Inside a camera quadcopter, one piece should hold both the video unit and a capacitor on the main plate. Datum: the plate's top, at the middle of the video unit, with the nose ahead.

The unit is 32 mm square, weighs 16 g, gives off up to 8 W and needs air beneath. M2 screws come up through the plate on a 25.5 mm square into its threads. The capacitor, 12.5 mm in diameter and 20 long, weighs 4 g. It lies fore and aft on the centre line, from 39 to 19 mm ahead, with its axis 8 mm above the plate. It goes in from above and must be held without tools. Two 5 mm posts stand 36 mm ahead, 13 mm either side. Side covers leave 18 mm each way.

Landings reach 6 g. Our moulds fill no wall under 1 mm. Make 2,000 a year.

Loads are tiny: 20 g at 6 g is 1.2 N. What decides the material is the clip, which must spring open and stay tough, so the bracket is moulded in nylon PA6.

Four posts, 6 mm across and 4 high, lift the video unit off the plate, and the M2 screws pass through them. The 1.6 mm floor between the posts is opened by a 24 mm window, so air reaches the unit's underside.

A tongue of the floor runs forward to the capacitor and stops short of the two posts there. On it stand two arms, 7 mm long and about 1.3 to 1.4 thick, with barbs that narrow the mouth to 11.6 mm. Each arm gives 0.45 mm as the 12.5 mm can snaps in. Over a free height of 8.9 mm that strains the nylon by about 1.2%, which it recovers from.

The lead-in at the top of each arm starts 6.5 mm from the centre line, which leaves the tips 1 mm thick. Started 0.1 mm further out, it would leave them 0.9 mm, which is 0.1 mm less than the moulds fill. The mouth is 13 mm wide there, so the can still finds its way in.

The clip keeps the can from lifting, but not from sliding fore and aft: it leaves 0.05 mm each side and has no end stops, while 4 g at 6 g pushes with 0.24 N. So once the can is in, a bead of neutral-cure silicone, about 6 mm long, is laid by hand, straight from its tube, in the groove between the can and each arm's tip. Each bead bonds to a face about 1.5 mm wide, so the two share the push over some 17 mm². That is 0.014 N/mm², and silicone on nylon holds more than ten times as much.

The floor is open between the arms, so the mould's core can come through and form the barbs without a slide.

The model, in FreeCAD:

```python
"""Video bracket. Carries the video unit on four posts and clips the capacitor; z = 0 is the main plate's top, the nose points to -y, and y = 0 lies 46 mm ahead of the video unit's middle."""

import math
import FreeCAD as App
import Part
from FreeCAD import Vector

MAIN_Z = 10.5
MAIN_T = 2.5
ARM_Z = MAIN_Z + MAIN_T
M2_CLEAR = 2.3
VIDEO_Y, VIDEO_PITCH = 46, 25.5  # standard 25.5 mm video unit
VIDEO_W = 32
BRACKET_H = 4
BRACKET_T = 1.6
CAPACITOR_D = 12.5
CAPACITOR_Z = 21
CLIP_Y, CLIP_L, CLIP_T, CLIP_BARB, CLIP_DRAFT = 20, 7, 1.2, 0.5, 3  # two arms on the bracket hold the capacitor, and a bead of silicone along each keeps it from sliding


def both(*points):
    """Each point and its twin across the centre line."""
    return [(side * x, y) for x, y in points for side in (1, -1)]


def whole(half):
    """A symmetric outline from its left half."""
    return [*half, *[(-x, y) for x, y in reversed(half)]]


def square(pitch, y=0):
    return both((pitch / 2, y - pitch / 2), (pitch / 2, y + pitch / 2))


def outline(points):
    """A flat face from its corners."""
    return Part.Face(Part.makePolygon([*points, points[0]]))


def rectangle(x, y, length, height, radius):
    """A plate of the bracket's thickness with rounded corners."""
    plate = Part.makeBox(length, height, BRACKET_T, Vector(x - length / 2, y - height / 2, 0))
    corners = [e for e in plate.Edges if e.BoundBox.ZLength > BRACKET_T / 2]
    return plate.makeFillet(radius, corners)


def clip_wedge():
    """Drafts the ends of the capacitor's clip."""
    lean = CAPACITOR_D * math.tan(math.radians(CLIP_DRAFT))
    points = whole([(CLIP_L / 2, 0), (CLIP_L / 2 - lean, CAPACITOR_D)])
    profile = outline([Vector(-CAPACITOR_D, CLIP_Y + y, z) for y, z in points])
    return profile.extrude(Vector(2 * CAPACITOR_D, 0, 0))


def clip_room():
    """Between the clip's arms, up to their barbs: the mould's core comes through the floor here."""
    radius, middle, wedge = CAPACITOR_D / 2 + 0.05, CAPACITOR_Z - ARM_Z, clip_wedge()
    lip = radius - CLIP_BARB
    top = middle + math.sqrt(radius ** 2 - lip ** 2)
    angle = math.atan2(top - middle, lip) / 2
    bulge_x, bulge_z = radius * math.cos(angle), middle + radius * math.sin(angle)

    def point(x, z):
        return Vector(x, CLIP_Y - CLIP_L, z)

    profile = Part.Wire([
        Part.LineSegment(point(-radius, middle), point(-radius - 0.1, 0)).toShape(),
        Part.LineSegment(point(-radius - 0.1, 0), point(radius + 0.1, 0)).toShape(),
        Part.LineSegment(point(radius + 0.1, 0), point(radius, middle)).toShape(),
        Part.Arc(point(radius, middle), point(bulge_x, bulge_z), point(lip, top)).toShape(),
        Part.LineSegment(point(lip, top), point(-lip, top)).toShape(),
        Part.Arc(point(-lip, top), point(-bulge_x, bulge_z), point(-radius, middle)).toShape(),
    ])
    return Part.Face(profile).extrude(Vector(0, 2 * CLIP_L, 0)).common(wedge)


room, wedge, radius, middle = clip_room(), clip_wedge(), CAPACITOR_D / 2 + 0.05, CAPACITOR_Z - ARM_Z
top, outer = max(v.Z for v in room.Vertexes), radius + CLIP_T
front = CLIP_Y - CLIP_L
arms = [(outer + 0.3, 0), (outer, top + 1.6), (outer - 1, top + 1.6), (radius - CLIP_BARB, top + 0.3), (radius - CLIP_BARB, BRACKET_T)]  # the tips are 1 mm thick, the least that the moulds fill
clip = outline([Vector(x, front, z) for x, z in whole(arms)]).extrude(Vector(0, 2 * CLIP_L, 0))
clip = clip.common(wedge)

bracket = rectangle(0, VIDEO_Y, VIDEO_W, VIDEO_W, 3.2)
bracket = bracket.fuse(rectangle(0, (front + VIDEO_Y) / 2, 2 * outer + 2, VIDEO_Y - front, 2))
bracket = bracket.cut(rectangle(0, VIDEO_Y, VIDEO_W - 8, VIDEO_W - 8, 5)).removeSplitter()
posts = [Part.makeCone(3, 2.9, BRACKET_H, Vector(x, y, 0)) for x, y in square(VIDEO_PITCH, VIDEO_Y)]
holes = [Part.makeCylinder(M2_CLEAR / 2 + 0.05, BRACKET_H + 2, Vector(x, y, -1)) for x, y in square(VIDEO_PITCH, VIDEO_Y)]
bracket = bracket.multiFuse([*posts, clip]).removeSplitter()
bracket = bracket.cut([*holes, room]).removeSplitter()

result = bracket
Part.show(result)
```
